We need a screw that does two jobs on an air cylinder: it holds an end cap to the barrel, and it offers customers an M8 female thread at the cap's face for their mountings.

From the cap's outer face, the hole is 13.6 mm wide for 24.3 mm, then 8.5 mm wide through the last 5.2 mm. Behind it, the aluminium barrel is tapped M8, 20 mm deep. Nothing may stand out of the face.

Air at 12 bar or the mounting, never both in full, pulls up to 589 N on each screw. A customer's M8 screw reaches 15 mm in from the face and is tightened to 5 kN. The cap must stay clamped all the while. Damp air, -20 to 80 °C. Yearly need: 160,000.

The clamp must exceed 5,000 + 589 = 5.6 kN. Tightened to 14 N m, an M8 gives about 8.75 kN, or 239 MPa on its 36.6 mm² stress area, which is easy for class 8.8. At 160,000 a year I cold-head it from 23MnB4, roll and tap the threads, harden it and plate it with zinc.

The head is 13 mm across and 24 mm long, so it ends 0.3 mm below the cap's face. The 22 mm shank passes the 5.2 mm floor and puts 16.8 mm into the barrel, about two diameters for aluminium.

The drive shares the female thread's mouth. A twelve-point socket, 8.1 mm across flats and 4.5 mm deep, takes an 8 mm hexagon key and lets an M8 screw pass. The thread runs on to 17.5 mm, so the customer's screw engages about 10 mm.

CAD program (CadQuery, mm):

```python
"""Cap screw. Its long head takes the M8 screws of the mountings.

z = 0 is the underside of the head, 24.3 mm below the cap's outer face; the shank points to -z, into the barrel.
"""

import math
import cadquery as cq

DRILL_CONE = math.tan(math.radians(31))  # depth of a 118 degree point for each mm of radius
M8 = 8
M8_CORE = 6.8
SCREW_HEAD_D, SCREW_HEAD_L, SCREW_SOCKET, SCREW_SOCKET_DEPTH = 13, 24, 8.1, 4.5
SCREW_L, SCREW_TAP_DEPTH, SCREW_DRILL_DEPTH = 22, 17.5, 20


def section(points, plane="XZ"):
    """A closed outline; on the XZ plane it is the half section of a round piece."""
    return cq.Workplane(plane).polyline(points).close()


def screw_socket():
    """Twelve points, which also take a hexagon key of 8."""
    hexagon = (
        cq.Workplane("XY")
        .workplane(offset=SCREW_HEAD_L)
        .polygon(6, SCREW_SOCKET / math.cos(math.radians(30)))
        .extrude(-SCREW_SOCKET_DEPTH)
    )
    return hexagon.union(hexagon.rotate((0, 0, 0), (0, 0, 1), 30))


r, top = SCREW_HEAD_D / 2, SCREW_HEAD_L
screw = section([(0, -SCREW_L), (M8 / 2 - 0.7, -SCREW_L), (M8 / 2, 0.7 - SCREW_L), (M8 / 2, 0), (r - 0.2, 0), (r, 0.2), (r, top - 0.5), (r - 0.5, top), (0, top)]).revolve(360, (0, 0, 0), (0, 1, 0))
screw = screw.cut(screw_socket())
hole = [(0, 0), (9.4, 0), (M8, 0.7), (M8, SCREW_TAP_DEPTH), (M8_CORE, SCREW_TAP_DEPTH), (M8_CORE, SCREW_DRILL_DEPTH), (0, SCREW_DRILL_DEPTH + M8_CORE / 2 * DRILL_CONE)]
screw = screw.cut(section([(d / 2, top - depth) for d, depth in hole]).revolve(360, (0, 0, 0), (0, 1, 0)))

result = screw
```
